A rotor motor has to sit on top of a 16 mm tube, held by two clamps. Design what joins them. Positions are from the motor's axis, with x along the tube.

- The clamps' flat tops lie 2 mm above the tube. Their M3 screws come from above at x = ±25, y = ±11 mm.
- The motor is 41 mm across. Its base has four M3 threads at 45 degrees to the tube: one opposite pair 25 mm apart, the other 19 mm.
- Cooling air enters the base by four 7 mm holes at 14 mm radius, on x and y. The shaft's end sits in a 9 mm bore in the middle. Neither may be covered.
- Thrust is 18 N upward, torque 0.31 N m.
- Six per aircraft, 600 a year, flown outdoors in dry weather.

Everything lies in one plane, so a flat blank does the job: 2 mm 6061, laser-cut, tumbled and anodised. No tool is needed for 600 a year.

The outline is a 60 x 31 mm rectangle for the clamp screws joined to a 49 mm disc under the motor. Four 7 mm vents and a 9 mm centre hole repeat the motor's own openings. All eight screw holes are 3.2 mm.

The weakest line runs across the middle, through the centre hole and two vents, where 26 mm of the 49 remain. As a beam on screws 50 mm apart, 18 N gives 225 N mm, and 225 / 17.3 mm³ = 13 MPa, a small part of the metal's strength.

The motor's screws enter from below. Button heads, 1.65 mm high, fit the 2 mm above the tube.

The model, in OpenSCAD:

```openscad
// Motor plate.

$fn = 96;

PLATE = 2;
CLAMP_BOLTS = 22;
CLAMP_HOLE = 3.2;
TIP_CLAMPS = [-25, 25];
MOTOR_CROSS = [25, 19];  // standard 19 x 25 M3 motor face
MOTOR_CROSS_TURN = 45;
MOTOR_VENT_R = 14;  // cooling air comes in through plate and base
MOTOR_VENT_D = 7;
MOTOR_PLATE_R = 24.5;
MOTOR_PLATE_L = 60;
MOTOR_PLATE_W = 31;
SIDES = [-1, 1];
CORNER_R = 4;
eps = 0.01;

// The four holes of a motor's face.
module cross(spacings, turn = 0) {
    for (k = [0:3])
        rotate(turn + 90 * k)
            translate([spacings[k % 2] / 2, 0])
                children();
}

// Rounds the outer and the inner corners of an outline.
module round_corners(r) {
    offset(r = r) offset(delta = -r)
        offset(r = -r) offset(delta = r)
            children();
}

module outline() {
    difference() {
        round_corners(CORNER_R) {
            circle(MOTOR_PLATE_R);
            square([MOTOR_PLATE_L, MOTOR_PLATE_W], center = true);
        }
        circle(4.5);  // under the shaft's end
        for (angle = [0:90:270])
            rotate(angle)
                translate([MOTOR_VENT_R, 0])
                    circle(d = MOTOR_VENT_D);
    }
}

module clamp_hole() {
    translate([0, 0, -eps])
        cylinder(h = PLATE + 2 * eps, d = CLAMP_HOLE);
}

module plate() {
    difference() {
        linear_extrude(PLATE) outline();
        for (x = TIP_CLAMPS, s = SIDES)
            translate([x, s * CLAMP_BOLTS / 2, 0])
                clamp_hole();
        cross(MOTOR_CROSS, MOTOR_CROSS_TURN) clamp_hole();
    }
}

plate();
```
